Design the visible top half of a 50 g toy quadcopter's body, 200,000 a year. Origin mid-body, x forward, z up, mm.

- Lower half: body 57 x 34, four arms at 45°; seam on a sphere of radius 330, highest at z = 18.4. Screws (1.4) rise at (-10.6, ±12.5) and 28 out along each arm, there through seats at z = 15.8. Each lower arm has slots 2.9 x 1.1, floors at z = 14.2, 33.7 and 37.8 out, each with two crush ribs 0.82 apart.
- Motors: 7 x 20, upright at (±34.5, ±34.5), tops at z = 25.3; 30 N on any one.
- Circuit board: 0.8 thick, underside z = 21; screws (-19.2, 3.5), (-17.6, -3.5), (10, 0.6); 1.2 locating holes (13.2, 4.6), (-15.6, 0.6).
- Deck to clamp: top z = 15.6.
- Lamp covers: 4.1 beyond each motor axis, faces leaning 13° outward.
- Light pipes: 1.6, at (12.2, ±10.5).
- Switch knob: tail, y = -4.1, z = 18.65, 2 wide, 2 travel.
- Two wire pairs per arm, one of 0.55 wires and one of 0.35.

Everything hangs from this piece, so it is one ABS moulding with a 1 mm wall, and all its features point down or run out upward. That keeps slides out of the mould.

Each motor gets a sleeve 9.2 mm across with a 7.1 mm bore. Four V-shaped ribs on 6.9 mm grip the can, and a 1 mm cap stops it at z = 25.3. Four windows let the sleeve give; they are open through the cap.

For the 30 N, a 1 mm rib runs along each arm and ends in two tenons, 2.8 x 1 mm, that the crush ribs in the lower arm's slots grip, so that both halves bend together. Short cross ribs pinch the thicker pair of wires beside it, which shuts the thin pair in under the roof.

Bosses 3.1 mm across take the screws. Two pins locate the circuit board, and the two bosses at x = -10.6 and two posts end at z = 15.6 to clamp the deck. The knob's notch is open to the seam. The outside is painted after moulding, with the seats and tenons masked.

The part in build123d (millimetres):

```python
"""Upper shell."""

import functools
import math
from build123d import *

ROTOR_XY = 34.5
POD = ROTOR_XY * math.sqrt(2)  # from the middle to each motor, along its arm
ARMS = {"front left": 45, "rear left": 135, "rear right": 225, "front right": 315}
MOTOR_L = 20
MOTOR_Z = 5.3
RIB_D = 0.6
WALL, DRAFT = 1, 0.8
ROOT = 0.45  # bosses and sleeves end this deep in the wall
SEAM_Z, SEAM_R = 18.4, 330
CROWN_X, CROWN_Z = -3, 29.8
CROWN_FRONT_R, CROWN_REAR_R, CROWN_SIDE_R = 84, 54, 27
ARM_TOP_Z, ARM_RISE, ARM_CROWN_R, VISOR_RISE = 19, 1, 6, 2.3
KEEL_Z, KEEL_RISE, KEEL_INSET, KEEL_TUCK = 12.7, 0.7, 2.1, 1.1
ARM_ROWS = [  # along the arm, half width, how far the shoulder stands in
    (36, 3.3, 0.9), (40, 3.3, 0.9), (43, 3.9, 1), (46, 5.6, 1.2), (49, 6, 1.2), (52, 5.8, 1.2), (55, 5.1, 1.4), (58, 4.4, 1.5)]
FRONT_ROWS = [  # along the ridge; seam x, y and shoulder inset toward the nose; the same toward the flank
    (0, 29, 0, 3.4, 0, 17.2, 2.2), (6, 28.3, 4, 3.4, 4, 17.2, 2.2), (12, 26.3, 8, 3.2, 8, 17.2, 2.2),
    (17.5, 24.3, 11, 2.6, 11.5, 17, 1.9), (22.5, 23.3, 13.8, 2.2, 13, 18, 1.4), (27, 23.5, 16.2, 1.7, 16.3, 21.5, 1),
    (31.5, 25.1, 19.6, 1.1, 19.9, 24.7, 0.9)]
REAR_ROWS = [  # the same toward the tail
    (0, 28.5, 0, 2.5, 0, 17.2, 2.2), (6, 28.5, 4, 2.5, 4, 17.2, 2.2), (11.5, 27.5, 8, 2.5, 7, 17.2, 2.2),
    (16.5, 24.5, 11.5, 2.5, 9.5, 17.1, 1.9), (21.5, 21.5, 13.5, 2, 11.8, 18, 1.4), (26.5, 22, 16.2, 1.3, 15.9, 21.4, 1),
    (31.5, 24.7, 19.9, 0.9, 19.9, 24.7, 0.9)]
SLEEVE_D, SLEEVE_TOP, CAP_HOLE = 9.2, 26.3, 4.2
MOTOR_SEAT, MOTOR_GRIP, MOTOR_CREST = 7.1, 6.9, 0.06  # four crush ribs in the seat grip the can with their narrow crests
WINDOW_W, WINDOW_R, WINDOW_CORNER, WINDOW_Z = 2.8, 3.1, 0.6, (19.7, 20.9)  # sill heights inboard and outboard
MOUTH_X, MOUTH_Z, MOUTH_LEAN = 4.1, (12.6, 14.5), 13  # the face that takes the light cover: upright, then leaning outward
BELLY_Z = 6.4
FLOOR_Z = BELLY_Z + WALL
EYE_X, EYE_Y, EYE_D, EYE_Z = 12.2, 10.5, 2.6, 25.1
PIPE_D = 1.6
GLUE_GAP = 0.15  # by which a light pipe's hole is wider than the pipe
BATTERY = (38, 20, 6.5)  # 652036 pouch, and 2 mm for its protection board
BAY_X = (-21, 17.7)
BULKHEAD_T = 1.2
DECK_Z = FLOOR_Z + BATTERY[2] + 0.7
DECK_T = 1
DOWEL_D = 1.1
DECK_POSTS = [(BAY_X[1] + BULKHEAD_T / 2, y) for y in (8.5, -8.5)]  # they hold its front down, either side of the camera's ribbon
SHELL_SCREWS = [(-10.6, 12.5), (-10.6, -12.5)]
PILOT_D = 1.1
BOSS_D = 3.1
LEAD_IN = 0.3
ARM_SCREW_AT = 28
ARM_BOSS_Z = 15.8
SPINE_T, SPINE_END, SPINE_Z = 1, 41, 16.4  # the rib along each upper arm
TENONS, TENON_L, TENON_Z = (33.7, 37.8), 2.8, 14.35  # its tenons are pressed into the lower arm, so that both bend as one tube
WIRE_D = 0.55
CLIPS = [(ARM_SCREW_AT, BOSS_D / 2), (TENONS[0], 0.55), (40, 0.55)]  # along the arm, and the face against which a rib pinches the wires
BOARD_T = 0.8
FLIGHT_Z = 21
FLIGHT_SCREWS = [(-19.2, 3.5), (-17.6, -3.5), (10, 0.6)]  # one before the battery's socket, one before the switch
FLIGHT_DOWELS, FLIGHT_POST = [(13.2, 4.6), (-15.6, 0.6)], (-24, -1)
SWITCH_X, SWITCH_Y, SWITCH = -21.6, -4.1, (4.4, 8.6, 4.7)  # SK-12D07 slide switch, worked through the tail
KNOB = (6, 2, 2)
SWITCH_TRAVEL = 2


def tan(degrees):
    return math.tan(math.radians(degrees))


def pods():
    return PolarLocations(POD, 4, start_angle=45)


def quadrant(arm):
    """The signs of an arm's x and y."""
    return (1 if "front" in arm else -1), (1 if "left" in arm else -1)


def pillars(places, d, z0, z1, draft=DRAFT):
    """Round pillars, d across at z0, that widen toward z1."""
    wide = d / 2 + abs(z1 - z0) * tan(draft)
    return [Solid.make_cone(d / 2, wide, abs(z1 - z0), Plane((x, y, z0), z_dir=(0, 0, z1 - z0))) if draft
            else Solid.make_cylinder(d / 2, abs(z1 - z0), Plane((x, y, min(z0, z1)))) for x, y in places]


def lead_ins(places, d, z, way=1):
    """Funnels at the mouths of holes of that size, which run from z upward (way 1) or downward."""
    return [Solid.make_cone(d / 2 + LEAD_IN, d / 2 - 0.1, 2 * LEAD_IN, Plane((x, y, z - way * 0.1), z_dir=(0, 0, way))) for x, y in places]


def dowels(places, z, length):
    """Locating pins with tapered tips; a negative length hangs them from z."""
    r, way = DOWEL_D / 2, math.copysign(1, length)
    pin = turned((0, -way * 0.1), (r, -way * 0.1), (r, length - way * 0.5), (r - 0.2, length), (0, length))
    return [pin.moved(Pos(x, y, z)) for x, y in places]


def ease(value, start, end):
    t = min(max((value - start) / (end - start), 0), 1)
    return t * t * (3 - 2 * t)


def on_arm(x, y):
    return (abs(x) + abs(y)) / math.sqrt(2), abs(abs(x) - abs(y)) / math.sqrt(2)


def seam_z(x, y):
    return SEAM_Z - SEAM_R + math.sqrt(SEAM_R**2 - x * x - y * y)


def top_z(x, y, blend=1.5):
    """The crown: the body's dome, blended into the backs of the arms, which rise to a visor at each pod."""
    along, across = on_arm(x, y)
    dome = CROWN_Z - (x - CROWN_X) ** 2 / (2 * (CROWN_FRONT_R if x > CROWN_X else CROWN_REAR_R)) - y * y / (2 * CROWN_SIDE_R)
    back = ARM_TOP_Z + ARM_RISE * ease(along, 42, 18) + VISOR_RISE * ease(along, POD, POD + 6) - across**2 / (2 * ARM_CROWN_R)
    return blend * math.log(math.exp(dome / blend) + math.exp(back / blend))


def keel_z(x, y):
    """The underside: it rises from each pod to the arm's waist and runs level into the belly."""
    along, across = on_arm(x, y)
    return KEEL_Z + KEEL_RISE * ease(along, 45, 33) * ease(across, 12, 6)


def row_at(rows, t):
    """A smooth (cubic B-spline) run through the rows, square to the plane of symmetry where it starts."""
    ridge, x0, y0, inset0, x1, y1, inset1 = rows[1]
    rows = [(-ridge, x0, -y0, inset0, -x1, y1, inset1), *rows]
    i = min(int(t), len(rows) - 4)
    f = t - i
    weights = ((1 - f) ** 3, 3 * f**3 - 6 * f * f + 4, -3 * f**3 + 3 * f * f + 3 * f + 1, f**3)
    return [sum(w * v for w, v in zip(weights, column)) / 6 for column in zip(*rows[i:i + 4])]


def profile(rows, t, end, column, side, depth):
    """Control points of one half section, from the ridge over the shoulder to the seam, depth under the skin."""
    row, ahead = row_at(rows, t), row_at(rows, t + 0.01)
    ridge, rim = Vector(end * row[0], row[0]) / math.sqrt(2), Vector(end * row[column], row[column + 1])
    inward = (ridge - rim).normalized()
    square = inward.cross((Vector(end * ahead[column], ahead[column + 1]) - rim).normalized()).length
    tuck = KEEL_TUCK * ease(row[0], 8, 17) * ease(row[0], 31, 22)  # the underside draws in at the arm's root
    height, inset = (top_z, row[column + 2]) if side > 0 else (keel_z, KEEL_INSET + tuck)

    def under_skin(p):
        slope = math.hypot(height(p.X + 0.01, p.Y) - height(p.X - 0.01, p.Y), height(p.X, p.Y + 0.01) - height(p.X, p.Y - 0.01)) / 0.02
        return Vector(p.X, p.Y, height(p.X, p.Y) - side * depth * math.hypot(1, slope))

    rim += inward * (1.06 * depth / square)
    shoulder = rim + inward * inset * (1 - 0.25 * depth)
    run = (ridge - shoulder).length
    brow = shoulder + inward * (3 * run / (run + 5))
    foot, corner = rim + Vector(0, 0, seam_z(rim.X, rim.Y)), under_skin(shoulder)
    waist = foot + (corner - foot) * 0.6 - inward * (0.15 * (shoulder - rim).length)
    return [under_skin(ridge + (brow - ridge) * f) for f in (0, 0.15, 0.45, 0.75, 1)] + [corner, waist, foot]


def quarter(body_rows, end, side, depth, wall):
    """The faces of one quarter of a shell, lofted from the middle of the body out along an arm."""
    rows = list(body_rows)
    for along, half, inset in ARM_ROWS:
        far, near = (along + half) / math.sqrt(2), (along - half) / math.sqrt(2)
        rows.append((along, far, near, inset, near, far, inset))
    curve = lambda points: Edge.make_bspline(points, [0, 0, 0, 0, 1, 2, 3, 4, 5, 5, 5, 5], 3)
    sections = []
    for t in (i / 3 for i in range(3 * (len(rows) - 2) + 1)):
        a, b = (profile(rows, t, end, column, side, depth) for column in (1, 4))
        if wall:
            c, d = (profile(rows, t, end, column, side, depth + wall) for column in (1, 4))
            back = [Edge.make_line(b[-1], d[-1]), curve(d[::-1]), curve(c), Edge.make_line(c[-1], a[-1])]
        else:
            skirt = [Vector(p.X, p.Y, SEAM_Z - side * 8) for p in (b[-1], a[0], a[-1])]
            back = [Edge.make_line(p, q) for p, q in zip([b[-1], *skirt], [*skirt, a[-1]])]
        sections.append(Wire([curve(a[::-1]), curve(b), *back]))
    return [*Shell.make_loft(sections).faces(), Face(sections[-1])]


@functools.cache
def skin(side, depth=0, wall=0):
    """The upper (side 1) or lower (-1) skin as a wall; without a wall, all that lies deeper than depth."""
    faces = quarter(FRONT_ROWS, 1, side, depth, wall) + quarter(REAR_ROWS, -1, side, depth, wall)
    solid = Solid(Shell(faces + [face.mirror(Plane.XZ) for face in faces]))
    return solid if solid.volume > 0 else Solid(solid.wrapped.Reversed())


def mouth_x(z):
    return MOUTH_X + (z - MOUTH_Z[1]) * tan(MOUTH_LEAN)


@functools.cache
def beyond_mouth():
    """The end of a pod that the light cover takes over."""
    with BuildPart() as wedge:
        with BuildSketch(Plane.XZ):
            Polygon((MOUTH_X + 0.05, MOUTH_Z[0]), (12, MOUTH_Z[0]), (12, 24), (mouth_x(24), 24), (MOUTH_X, MOUTH_Z[1]), align=None)
        extrude(amount=7, both=True)
    return wedge.part


@functools.cache
def sleeve_windows():
    """Four windows that show the motor and let the sleeve give; they run out through the cap, so need no slides."""
    with BuildPart() as windows:
        for angle, sill in ((135, WINDOW_Z[0]), (225, WINDOW_Z[0]), (45, WINDOW_Z[1]), (315, WINDOW_Z[1])):
            with BuildSketch(Plane.XY.offset(sill).rotated((0, 0, angle))):
                with Locations((WINDOW_R + 1, 0)):
                    Rectangle(2, WINDOW_W)
            extrude(amount=SLEEVE_TOP + 1 - sill, taper=-DRAFT)
            fillet(windows.edges(Select.LAST).group_by(Axis.Z)[0].sort_by(SortBy.LENGTH)[:2], WINDOW_CORNER)
    return windows.part


def eye_holes():
    eyes = [(EYE_X, EYE_Y), (EYE_X, -EYE_Y)]
    return pillars(eyes, EYE_D, EYE_Z, CROWN_Z, 2) + pillars(eyes, PIPE_D + GLUE_GAP, EYE_Z - 2, EYE_Z + 0.5, 0)


def arm_screws():
    at = ARM_SCREW_AT / math.sqrt(2)
    return [(x, y) for x in (at, -at) for y in (at, -at)]


@functools.cache
def knob_slot():
    """The notch in the tail through which the switch is worked; it is open to the seam."""
    with BuildPart() as slot:
        with BuildSketch(Plane.XY.offset(FLIGHT_Z - (SWITCH[2] - KNOB[2]) / 2 + 0.25)):
            with Locations((SWITCH_X - SWITCH[0] / 2 - 4, SWITCH_Y)):
                Rectangle(5, KNOB[1] + SWITCH_TRAVEL + 0.5)
        extrude(amount=-4, taper=-3)
    return slot.part


@functools.cache
def arm_ribs(hand):
    """An upper arm's spine with its tenons, and the ribs that keep the wires in the lane beside it. x runs out along the arm; hand picks the lane."""
    roof = ARM_TOP_Z + 3
    with BuildPart() as ribs:
        with BuildSketch(Plane.XZ):
            Polygon((ARM_SCREW_AT, SPINE_Z + 0.2), (SPINE_END, SPINE_Z - 0.2), (SPINE_END + 0.1, roof), (ARM_SCREW_AT, roof), align=None)
            for along in TENONS:
                with Locations((along, TENON_Z)):
                    Rectangle(TENON_L, SPINE_Z + 0.5 - TENON_Z, align=(Align.CENTER, Align.MIN))
        extrude(amount=SPINE_T, both=True)
        with BuildSketch(Plane.YZ):
            root = SPINE_T / 2 + (roof + 1 - TENON_Z) * tan(0.55)
            Polygon((-SPINE_T / 2, TENON_Z), (SPINE_T / 2, TENON_Z), (root, roof + 1), (-root, roof + 1), align=None)
        extrude(amount=POD, mode=Mode.INTERSECT)
        chamfer(ribs.edges().group_by(Axis.Z)[0], LEAD_IN)
        for along, face in CLIPS:
            with BuildSketch(Plane.XY.offset(seam_z(along, 0) + 0.15)):
                with Locations((along, -hand * (face + 2 * WIRE_D + 2))):
                    Rectangle(0.9, 4)
            extrude(amount=roof - seam_z(along, 0), taper=-0.55)
    return ribs.part


@functools.cache
def make_upper_shell():
    boss_z, board_top, roof = DECK_Z + DECK_T, FLIGHT_Z + BOARD_T, CROWN_Z + 1
    with BuildPart() as bosses:
        add(pillars(SHELL_SCREWS, BOSS_D, boss_z, roof))
        add(pillars(DECK_POSTS, 1.6, boss_z, roof))
        add(pillars(FLIGHT_SCREWS, BOSS_D, board_top, roof))
        add(pillars([*FLIGHT_DOWELS, FLIGHT_POST], 1.7, board_top, roof))
        add(dowels(FLIGHT_DOWELS, board_top, -BOARD_T - 0.5))
        add(pillars([(EYE_X, EYE_Y), (EYE_X, -EYE_Y)], EYE_D + 1.8, EYE_Z - WALL, roof))
        add(pillars(arm_screws(), BOSS_D, ARM_BOSS_Z, roof))
        add([arm_ribs(math.prod(quadrant(arm))).moved(Rot(0, 0, angle)) for arm, angle in ARMS.items()])
        add(skin(1, ROOT), mode=Mode.INTERSECT)
    with BuildPart() as sleeve:
        with BuildSketch(Plane.XZ):
            with BuildLine():
                r = SLEEVE_D / 2
                Polyline((r + 0.4, 18), (r + 0.5, 16), (0, 16), (0, SLEEVE_TOP), (r - 0.4, SLEEVE_TOP), (r - 0.1, SLEEVE_TOP - 0.3), (r, 20))
                ThreePointArc((r, 20), (r + 0.12, 19), (r + 0.4, 18))
            make_face()
        revolve()
    with BuildPart() as sleeves:
        with pods():
            add(sleeve.part)
        add(skin(1, ROOT), mode=Mode.SUBTRACT)
    r, grip, top = MOTOR_SEAT / 2, MOTOR_GRIP / 2, MOTOR_Z + MOTOR_L
    with BuildPart() as rib:  # it has a ramp, and no draft where it grips
        with BuildSketch(Plane.XZ):
            Polygon((r + 0.3, top - 5), (r + 0.3, top + 0.2), (grip, top + 0.2), (grip, top - 3.5), align=None)
        extrude(amount=RIB_D / 2, both=True)
        with BuildSketch(Plane.XY.offset(top + 1)):  # a V, so that the crest gives and the cap is not stretched
            Polygon((grip - MOTOR_CREST / 2, 0), (grip + 1 - MOTOR_CREST / 2, -1), (grip + 1 - MOTOR_CREST / 2, 1), align=None)
        extrude(amount=-7, mode=Mode.INTERSECT)
    with BuildPart() as bore:
        with BuildSketch(Plane.XZ):
            Polygon((0, 16), (r + 0.25, 16), (r + 0.2, 19), (r + 0.08, 19.5), (r, top),
                    (CAP_HOLE / 2 + 0.1, top), (CAP_HOLE / 2, top + 0.5), (CAP_HOLE / 2 + 0.2, top + 2), (0, top + 2), align=None)
        revolve()
        with PolarLocations(0, 4):
            add(rib.part, mode=Mode.SUBTRACT)
    with BuildPart() as shell:
        add(skin(1, 0, WALL))
        add([*bosses.solids(), *sleeves.solids()])
        with pods():
            add([bore.part, beyond_mouth()], mode=Mode.SUBTRACT)
            add(sleeve_windows(), mode=Mode.SUBTRACT)
        pilots = [pillars([place], PILOT_D - 0.1, top_z(*place) - 1.3 * WALL, boss_z - 1, 0.55)[0] for place in SHELL_SCREWS]
        pilots += [pillars([place], PILOT_D - 0.08, top_z(*place) - 1.3 * WALL, board_top - 1, 0.6)[0] for place in FLIGHT_SCREWS]
        pilots += [pillars([place], PILOT_D - 0.05, top_z(*place) - 1.05 * WALL, ARM_BOSS_Z - 1, 0.6)[0] for place in arm_screws()]
        add([*pilots, *eye_holes(), knob_slot()], mode=Mode.SUBTRACT)
        for places, z in ((SHELL_SCREWS, boss_z), (FLIGHT_SCREWS, board_top), (arm_screws(), ARM_BOSS_Z)):
            add(lead_ins(places, PILOT_D, z), mode=Mode.SUBTRACT)
    return shell.part


def turned(*points):
    with BuildPart() as piece:
        with BuildSketch(Plane.XZ):
            Polygon(*points, align=None)
        revolve()
    return piece.part


result = make_upper_shell()
```
